Design the panel that carries the valves in a pneumatic control cabinet, so that they can be piped on the bench and fitted as one unit. 300 a year.

The cabinet is 371 × 466 mm inside; hoses need a free margin all round. Its centre is the datum. Four M8 screws at x = −21 and 49, y = ±160 hold the panel on 10 mm spacers.

Valves, as centre (width × height):

- filter 70, 60 (56 × 56), with a bowl 42 mm in diameter that hangs 85 mm below it
- manifold −30, 90 (34 × 90)
- relay −30, −90 (70 × 70)
- counter 110, −130 (56 × 44)
- regulators −105, 135 and −105, 10 (52 × 52)
- four blocks at x = −114, y = −38, −76, −114, −152 (92 × 26)

Each is 45 mm deep and held by two M5 × 50 screws from the front, 6 mm in from its upper right and lower left corners. The heaviest weighs 0.7 kg.

Since the screws come from the front and the back is out of reach once fitted, the panel itself must hold the threads. That sets the thickness: 4 mm of S235 gives an M5 screw five turns, enough for valves under 1 kg. The screws reach 5 mm past the valve, so they fill the thread and stay clear of the cabinet's back.

The panel is laser cut, then drilled, tapped at twenty points and zinc plated. At 326 × 350 mm with 8 mm corners it reaches just past the outermost valves. That leaves 22.5 mm at each side and 58 mm above and below for hoses.

Four 9 mm holes take the M8 screws with some play, which lets them find their threads behind the cabinet. A window of 120 × 110 mm lies behind the filter's bowl.

The part in CadQuery (millimetres):

```python
"""Valve panel."""

import cadquery as cq

CABINET_X = -14
SADDLE_RISE = 160
SADDLE_PITCH = 70
PANEL_W = 326
PANEL_H = 350
PANEL_T = 4
PANEL_WINDOW = (120, 110, 80, -38)  # width, height and place; behind the filter's bowl
CABINET_ENTRIES = ((-150, 1, 26), (154, 1, 20), (-30, -1, 20), (-100, -1, 12), (10, -1, 12), (70, -1, 12), (-122, 1, 12))  # place, roof or floor, hole

CABINET_SCREWS = [(x - CABINET_X, y) for y in (-SADDLE_RISE, SADDLE_RISE) for x in (-SADDLE_PITCH / 2, SADDLE_PITCH / 2)]
FILTER, MANIFOLD, RELAY, COUNTER = (70, 60, 56, 56), (CABINET_ENTRIES[2][0], 90, 34, 90), (CABINET_ENTRIES[2][0], -90, 70, 70), (110, -130, 56, 44)
EMPTY_REGULATOR, LOAD_REGULATOR = (-105, 135, 52, 52), (-105, 10, 52, 52)
SHUTTLE, RESTRICTOR, TRIP_VALVE, BRAKE_VALVE = ((-114, -38 * row, 92, 26) for row in (1, 2, 3, 4))
VALVES = [FILTER, MANIFOLD, RELAY, COUNTER, EMPTY_REGULATOR, LOAD_REGULATOR, SHUTTLE, RESTRICTOR, TRIP_VALVE, BRAKE_VALVE]


def valve_screws(valve):
    x, y, w, h = valve
    return [(x + way * (w / 2 - 6), y + way * (h / 2 - 6)) for way in (1, -1)]


PANEL_HOLES = [p for valve in VALVES for p in valve_screws(valve)]

window = (
    cq.Workplane("XY")
    .center(*PANEL_WINDOW[2:])
    .rect(*PANEL_WINDOW[:2])
    .extrude(PANEL_T)
    .edges("|Z")
    .fillet(8)
)

result = (
    cq.Workplane("XY")
    .rect(PANEL_W, PANEL_H)
    .extrude(PANEL_T)
    .edges("|Z")
    .fillet(8)
    .cut(window)
    .faces(">Z")
    .workplane(origin=(0, 0, PANEL_T))
    .pushPoints(CABINET_SCREWS)
    .hole(9)
    .faces(">Z")
    .workplane(origin=(0, 0, PANEL_T))
    .pushPoints(PANEL_HOLES)
    .hole(5)
)
```
